The open mouth of a crucible at 1400 °C radiates 236 W, and this heater, one per furnace and 200 a year, must replace it with up to 340 W from a supply of at most 55 V and 12 A. It surrounds the crucible, 27.8 mm across, and is held by three 1 mm insulating rings whose undersides lie 235.8, 256.8 and 277.8 mm from the mounting flange, with 0.9 mm holes at 15.6 mm radius, 10 degrees apart, but 30 degrees apart across each of three earthed tie rods (1.8 mm spacers at 17.4 mm radius). Both ends leave downward through neighbouring holes to 1 mm tantalum terminals, and lap them from 161.8 to 164.8 mm; another heater's bends reach up to 231 mm, and everything is in ultra-high vacuum.

The supply's 12 A limit sets the wire. Tantalum of 0.7 mm, 1.59 m long, has about 0.77 µΩ·m × 1.59 m / 0.385 mm² = 3.2 ohm hot, so 340 W takes 10.3 A at 33 V. Wire of 1 mm would have 1.6 ohm and need 14.7 A. Tantalum also bends cold when annealed, survives the heat in vacuum and welds to the terminals.

The wire makes 30 runs, an even number, so both ends come out at the bottom. Bends have a 1.36 mm centre-line radius, set by the hole pitch; their inside radius of 1 mm is still more than the wire's diameter.

The heater hangs by its upper bends on the top ring and grows downward. A 43.5 mm run grows about 0.4 mm at 1%, and 2.6 mm is free above the other heater. At each tie rod a straight bridge crosses the wider gap, 1.1 mm inside the earthed spacer. The wire is bent on a jig, run by run as it is threaded.

The model, in FreeCAD:

```python
"""Lip filament. 1.59 m of tantalum: 0.54 ohm cold, 3.2 ohm at 1700 C, 340 W at 10.3 A. It makes up for what the mouth radiates."""

import FreeCAD as App
import Part
from FreeCAD import Vector
from math import cos, radians, sin, sqrt

FLOOR_TOP_Z = 150
BASE_SHIELD_T, BASE_SHIELDS = 0.2, 4
RING_T = 1
TIE_ROD_ANGLES, END_PLAY = (45, 165, 285), 0.3  # hot rings swell into the end play
SHIELD_SPACER_L = 2
SHORT_SPACER_L = 6.5
LONG_SPACER_L = 20
BASE_TOP_Z = FLOOR_TOP_Z + BASE_SHIELDS * (SHIELD_SPACER_L + BASE_SHIELD_T)
BUSH_TOP_Z = BASE_TOP_Z + 1.2  # alumina ends here, short of the heaters
RING_PITCH, FIRST_RING_Z = LONG_SPACER_L + RING_T, BASE_TOP_Z + SHORT_SPACER_L
MAIN_RING_ZS = [FIRST_RING_Z + n * RING_PITCH for n in range(4)]
LIP_RING_ZS = [MAIN_RING_ZS[-1] + RING_T + SHORT_SPACER_L + n * RING_PITCH for n in range(3)]
FILAMENT_D = 0.7
FILAMENT_R = 15.6
RUN_STEP = 10
HAIRPIN_R = FILAMENT_R * sin(radians(RUN_STEP / 2))
LEAD_ANGLE = -45
RUN_ANGLES = [a for a in range(LEAD_ANGLE + RUN_STEP // 2, LEAD_ANGLE + 360, RUN_STEP) if all(abs(a - rod) > RUN_STEP for rod in TIE_ROD_ANGLES)]
TERMINAL_COLLAR_L = 1.5
TAIL_Z = BUSH_TOP_Z + END_PLAY + TERMINAL_COLLAR_L


def polar(r, angle, z=0):
    return Vector(r * cos(radians(angle)), r * sin(radians(angle)), z)


def line(start, end):
    return Part.LineSegment(start, end).toShape()


def arc(start, middle, end):
    return Part.Arc(start, middle, end).toShape()


def filament_path(angles, ring_zs):
    """Runs up and down through the rings. It hangs on the top ring and grows downward."""
    top, bottom = ring_zs[-1] + RING_T, ring_zs[0] - 0.5
    edges = []
    start = polar(FILAMENT_R, angles[0], TAIL_Z)
    for n in range(len(angles) - 1):
        end, following = [polar(FILAMENT_R, a, bottom if n % 2 else top) for a in angles[n:n + 2]]
        edges.append(line(start, end))
        rise = Vector(0, 0, -HAIRPIN_R if n % 2 else HAIRPIN_R)
        if angles[n + 1] - angles[n] > RUN_STEP:  # a straight bridge passes inside the tie rod
            across = (following - end).normalize() * HAIRPIN_R
            bridge_start, bridge_end = end + rise + across, following + rise - across
            edges.append(arc(end, end + across + (rise - across) * (1 / sqrt(2)), bridge_start))
            edges.append(line(bridge_start, bridge_end))
            edges.append(arc(bridge_end, following - across + (rise + across) * (1 / sqrt(2)), following))
        else:
            edges.append(arc(end, (end + following) * 0.5 + rise, following))
        start = following
    edges.append(line(start, polar(FILAMENT_R, angles[-1], TAIL_Z)))
    return Part.Wire(edges)


def lip_filament_path():
    return filament_path(RUN_ANGLES, LIP_RING_ZS)


path = lip_filament_path()
d = FILAMENT_D

profile = Part.Wire(Part.Circle(polar(FILAMENT_R, RUN_ANGLES[0], TAIL_Z), Vector(0, 0, 1), d / 2).toShape())

result = path.makePipeShell([profile], True, False)
Part.show(result)
```
